Users of an analytical balance set beakers and flasks on this pan and lift it out to wash it. Heights are from the top of its support.

- Support: a flat, static-dissipative disc of 78.2 mm diameter with a rim 2.2 mm deep, chamfered 1.1 mm at the top. The pan must stay centred on it and come off without tools.
- Vessels: up to 70 mm across, 5 N with contents.
- Abuse: a 20 N press on the middle. Support and pan then sink 2.5 mm.
- Surroundings: a draft ring of 118 mm bore stands round it, and the chamber floor lies 15.4 mm below. Nothing may touch either.
- The pan's own weight loads the cell all the time, so keep it under 50 g.
- Spills must not collect on the support. Water and 70% ethanol are used for wiping.
- 3,000 a year.

Because the support lies under almost the whole pan, the pan need not be stiff in itself. It can be a thin skin that is easy to clean and passes charge to the support. I draw it from 0.6 mm stainless 304 and polish it. That is about 3.74 cm³ of steel, or 30 g, against the 50 g allowed.

It is 80 mm across, which leaves 5 mm round the largest vessel. A skirt turned down to 6 mm overall stiffens the edge, covers the support's rim and lets drips fall outside it. Inside, the skirt measures 78.8 mm, so it centres the pan with 0.3 mm of play and still lifts straight off. Fingers take hold of its lower edge to lift and wash the pan, and the cut sheet would have two sharp corners there, so both are rounded by 0.2 mm.

The skirt ends 10 mm above the chamber floor, and 7.5 mm remain when the pan is pressed down. The corner has an inside radius of 1 mm, to clear the support's chamfer. With 1.8 mm, three times the sheet's thickness, the pan would ride on the chamfer's upper edge, 0.04 mm off the disc when centred. Pushed over by its full play, it would climb on the chamfer's lower edge and stand about 0.4 mm off at one side. With 1 mm, its underside is flat out to 39.4 - 1 = 38.4 mm from the middle, or 38.1 mm on the tight side when it is pushed over by 0.3 mm. The top of the support ends at 39.1 - 1.1 = 38 mm, so the pan always lies flat on it. The metal still draws round this radius without tearing, because the pan is so shallow: its blank is about 89 mm across, 1.1 times the pan, and 304 can be drawn from a blank nearly twice as wide as the cup.

The model, in build123d:

```python
"""Pan. z = 0 is its top face; the top of the support lies at z = -0.6."""

from math import radians, tan
from build123d import *

DRAFT = 1
PAN_D = 80
PAN_T = 0.6
PAN_H = 6
PAN_R = 1  # inside; it clears the support's chamfer of 1.1
PAN_EDGE = 0.2  # on both corners of the skirt's lower edge, for the fingers


def peg(at, d, z0, z1, angle=DRAFT):
    """A round boss or core pin that narrows from z0 to z1; a negative angle widens it."""
    h, plane = abs(z1 - z0), Plane((*at, z0), z_dir=(0, 0, z1 - z0))
    return Solid.make_cone(d / 2, d / 2 - h * tan(radians(angle)), h, plane) if angle else Solid.make_cylinder(d / 2, h, plane)


def cup(d, top, radius):
    with BuildPart() as piece:
        add(peg((0, 0), d, -PAN_H, top, 0))
        fillet(piece.faces().sort_by(Axis.Z)[-1].edges(), radius)
    return piece.part


with BuildPart() as pan:
    add(cup(PAN_D, 0, PAN_R + PAN_T))
    add(cup(PAN_D - 2 * PAN_T, -PAN_T, PAN_R), mode=Mode.SUBTRACT)
    fillet(pan.faces().sort_by(Axis.Z)[0].edges(), PAN_EDGE)

result = pan.part
```
